The rear upright of a welded solvent cabinet stands between the drum bay and the pump room, and holds one edge of a removable rear cover.

- Heights count from the foot plate on which the post stands. The roof lies on its head at 1,900 mm.
- Frame rails 40 mm square meet its front, centred at heights of 20, 175, 1,520 and 1,880, and each side at three of these heights.
- On its rear face a fixed skin laps 9 mm from one side and the cover 30 mm from the other.
- The cover's M5 screws lie on the post's centreline at 100, 440, 780, 1,120, 1,460 and 1,800. They squeeze a foam gasket from 3 to 2 mm.
- On an uneven floor it may carry half of 1,370 kg, the cabinet with two drums: 6.7 kN.
- Splashes of the solvent NMP, which strips paint, may reach it.
- 40 a year.

This post has to carry load, meet rails on three sides and give a cover something to screw into. Square tube does all three: its flat sides take the rails' sawn ends for welding, and its 40 mm rear face has room for 9 mm of skin, 30 mm of cover and a 1 mm gap.

I use 304 stainless because NMP would strip a painted post. The tube is sawn to 1,900 mm, then drilled and tapped.

The wall is 3 mm. Load alone would allow less: 6.7 kN on about 416 mm², measured through a screw hole, is 16 MPa. The threads gain from the extra metal. An M5 thread has a pitch of 0.8 mm, so 3 mm gives nearly four turns, where 2 mm would give two and a half.

The six holes go through the rear wall only.

The part in OpenSCAD (millimetres):

```openscad
// Cover post.

$fn = 96;

TOP = 2000;
BASE = 100;
TUBE = 40;
TUBE_R = 4;
POST_WALL = 3;
HALF = TUBE / 2;
COVER_SCREWS = [for (i = [0:5]) 200 + 340 * i];
eps = 0.01;

module rounded_square(w, r) {
    offset(r = r) square(w - 2 * r, center = true);
}

module square_tube(length, wall) {
    linear_extrude(length)
        difference() {
            rounded_square(TUBE, TUBE_R);
            rounded_square(TUBE - 2 * wall, TUBE_R - wall);
        }
}

// A post, tapped M5 for the rear cover.
module cover_post(foot, head) {
    difference() {
        square_tube(head - foot, POST_WALL);
        for (z = COVER_SCREWS)
            translate([0, 0, z - foot])
                rotate([-90, 0, 0])
                    cylinder(d = 5, h = HALF + eps);
    }
}

cover_post(BASE, TOP);
```
